- Feeds cooling water into the lower end of an upright copper post and takes it out again. The post has a blind bore of 10.
- Datum: the post's end; heights run upward.
- Post: a spigot of 15.9 up to 8, with an O-ring, 13 x 2, centred at 3. Above it is an M20 x 1.5 thread, with a 4 mm lock nut, 27 across flats.
- Inlet: a 6 mm brass tube stands in the post's bore. Water rises in it and returns round it. Posts are cooled in pairs, one after the other, their side ports joined by a hose: in the second post the water runs the other way, in at the side and out down the tube.
- Both hoses use G1/8 fittings: the inlet from straight below, the outlet sideways.
- The outlet must point in a chosen direction, wherever the thread happens to start.
- Water up to 3 bar, 10 to 25 °C, with corrosion inhibitor. The post carries current at up to 8 V.
- 120 a year.

A head that seals on its end face would be tight at one angle only. This one seals on the side of the spigot. A smooth 16 mm bore slides over the O-ring, so the head can sit up to 1 mm higher or lower. On a 1.5 pitch that is 2 / 1.5 x 360 = 480°, more than a full turn for aiming. The lock nut then holds it.

It is turned from 27 mm hexagon brass bar, 51 long. The flats take the same spanner as the lock nut, and one of them gives the outlet a flat seat. Brass cuts fast and can be soldered to the inlet tube.

Above the bore come a relief and 7 mm of M20 thread. A tapered mouth leads the O-ring in, so the edge can't cut it.

Below, a 10 mm room collects the returning water and opens into the side port. The tube sits in a 6.1 hole under that room, over the inlet's G1/8 thread.

At 3 bar, water pushes the head off with only 0.3 x 201 mm² = 60 N.

CAD program (build123d, mm):

```python
"""Water head. Water rises in the lance and returns round it; in the second post of a pair it runs the other way. The head seals on the electrode's spigot at any angle: it is screwed on, aimed, and locked by its nut."""

from build123d import *

UP = (0, 0, 1)
DOWN = (0, 0, -1)
RIGHT = (1, 0, 0)
FRONT = (0, -1, 0)
BACK = (0, 1, 0)
CUT = Mode.SUBTRACT
G_EIGHTH, G_QUARTER = 9.73, 13.16  # ISO 228 pipe threads
PITCH = {3: 0.5, 4: 0.7, 5: 0.8, 6: 1, 8: 1.25, 10: 1.5, 12: 1.75, 16: 2, 20: 1.5, G_EIGHTH: 0.907, G_QUARTER: 1.337}
TAP_DRILL = {3: 2.5, 4: 3.3, 5: 4.2, 6: 5, 8: 6.8, 10: 8.5, 12: 10.2, 16: 14, 20: 18.5, G_EIGHTH: 8.8, G_QUARTER: 11.8}
DRILL_POINT = 0.18  # of the diameter, at 140 degrees
ELECTRODE_D = 20
WATER_BORE = 10
HEAD_FLATS = 27
HEAD_SOCKET = 17
HEAD_L = 34
HEAD_ROOM = 16
HEAD_OUTLET = 10
SPIGOT_D = 16
SPIGOT_L = 8
HEAD_SET = 1
LANCE_D = 6


def at(point, z=UP, x=None):
    """A place whose z axis points along z."""
    return Location(Plane(origin=point, z_dir=z, x_dir=x or (BACK if abs(Vector(z).X) > 0.99 else RIGHT)))


def rod(d, start, along, length, mode=Mode.ADD):
    with Locations(Location(Plane(origin=start, z_dir=along))):
        Cylinder(d / 2, length, align=(Align.CENTER, Align.CENTER, Align.MIN), mode=mode)


def boss(d, z0, z1, points=((0, 0),), mode=Mode.ADD):
    with Locations(*[(x, y, (z0 + z1) / 2) for x, y in points]):
        Cylinder(d / 2, abs(z1 - z0), mode=mode)


def holes(d, z0, z1, points=((0, 0),)):
    boss(d, z0, z1, points, CUT)


def drilled(d, start, along, depth):
    """A blind hole that ends in the drill's point."""
    turned([(0, 0), (d / 2, 0), (d / 2, depth), (0, depth + DRILL_POINT * d)], at(start, along), CUT)


def tap_profile(d, depth):
    """A blind thread, drilled two pitches deeper."""
    r, end = TAP_DRILL[d] / 2, depth + 2 * PITCH[d]
    return [(0, 0), (d / 2, 0), (d / 2, depth), (r, depth), (r, end), (0, end + 2 * DRILL_POINT * r)]


def tap_hole(d, start, along, depth):
    turned(tap_profile(d, depth), at(start, along), CUT)


def tap_holes(d, z0, z1, points=((0, 0),)):
    for x, y in points:
        tap_hole(d, (x, y, z0), UP if z1 > z0 else DOWN, abs(z1 - z0))


def turned(profile, place=Location(), mode=Mode.ADD):
    """Revolves (radius, z) corners about the z axis of place."""
    with BuildSketch(Plane(place * Plane.XZ.location)) as section:
        Polygon(*profile, align=None)
    revolve(section.sketch, Axis.Z.located(place), mode=mode)


HEAD_FLOOR, LANCE_SEAT = SPIGOT_L - HEAD_SET, LANCE_D + 0.1
HEAD_RELIEF = HEAD_FLOOR + 3
HEAD_BORE = [(SPIGOT_D / 2 + 0.55, HEAD_FLOOR), (SPIGOT_D / 2, HEAD_FLOOR - 1.5), (SPIGOT_D / 2, -HEAD_SET - 0.5)]  # with a lead-in for the O-ring

r, floor = ELECTRODE_D / 2, HEAD_BORE[-1][1]
with BuildPart() as head:
    with BuildSketch(Plane.XY.offset(-HEAD_L)):
        RegularPolygon(HEAD_FLATS / 2, 6, major_radius=False)
    extrude(amount=HEAD_L + HEAD_SOCKET)
    turned([(0, HEAD_SOCKET), (r, HEAD_SOCKET), (r, HEAD_RELIEF), (r + 0.25, HEAD_RELIEF), (r + 0.25, HEAD_FLOOR), *HEAD_BORE, (0, floor)], mode=CUT)
    drilled(WATER_BORE, (0, 0, 0), DOWN, HEAD_ROOM)
    holes(LANCE_SEAT, -HEAD_L, 0)
    tap_holes(G_EIGHTH, -HEAD_L, 7.5 - HEAD_L)
    rod(TAP_DRILL[G_EIGHTH], (0, HEAD_FLATS / 2, -HEAD_OUTLET), FRONT, HEAD_FLATS / 2, CUT)
    rod(G_EIGHTH, (0, HEAD_FLATS / 2, -HEAD_OUTLET), FRONT, 7.5, CUT)

result = head.part
```
